- This piece stops a clamp's shaft in the closed position and so sets the closed angle.
- Datum: shaft axis at x = y = 0, middle plane z = 0.
- It is held in two 8 mm steel plates, from z = 10 to 18 on each side. Each has a window 14 mm (x) by 10 mm (y) centred on (0, -30), with 2 mm corner radii. Cover plates close both windows at z = 18.
- A lug on the shaft, 6.9 mm thick and centred on z = 0, strikes it in the x direction, at x = -7 and about y = -30.
- Design load: 450 N m about the shaft, which is 15 kN at the lug, with a blow at each closing.
- Greased and closed in; 1,000 needed a year.

With 15 kN in the middle of an open span, this is a short beam. From mid-plate to mid-plate it spans 28 mm, so the moment is 7,500 x (14 - 1.7) = 92,000 N mm. The block is 13.98 mm deep in the load's direction and 9.8 mm wide; less its corners it has a modulus of 265 mm³, which gives about 350 MPa.

Repeated blows on a small face call for hard steel that is not brittle. It is milled from O1, hardened and tempered back to 52 HRC. The two faces across x are ground last, since that width sets the closed angle and leaves only 0.02 mm of play in the windows.

The long corners have 2.2 mm chamfers, to clear the windows' 2 mm radii. At 35.6 mm long it fills both plates and stays 0.2 mm short of each cover.

The part in build123d (millimetres):

```python
"""Stop block, drawn about its own centre, which stands at x = 0, y = -30, z = 0 from the shaft axis and middle plane."""

from build123d import *

LEAD = 0.5  # lead-in at each end of the block
GUIDE_T = 8
CORE_T = 10
INSIDE = CORE_T + GUIDE_T  # middle plane to the inner face of an outer plate
END_PLAY = 0.2
STOP_WINDOW = (14, 10)
STOP_CORNER = 2.2
STOP_PLAY = 0.02
STOP_SIZE = (STOP_WINDOW[0] - STOP_PLAY, STOP_WINDOW[1] - END_PLAY)
FORK_HALF = INSIDE - END_PLAY


def chamfered(width, height, corner):
    with BuildSketch() as sketch:
        Rectangle(width, height)
        chamfer(sketch.vertices(), corner)
    return sketch.sketch


with BuildPart() as block:
    extrude(chamfered(*STOP_SIZE, STOP_CORNER), FORK_HALF, both=True)
    for plane, width in zip((Plane.XZ, Plane.YZ), STOP_SIZE):
        with BuildSketch(plane):
            add(chamfered(width, 2 * FORK_HALF, LEAD))
        extrude(amount=FORK_HALF, both=True, mode=Mode.INTERSECT)

result = block.part
```
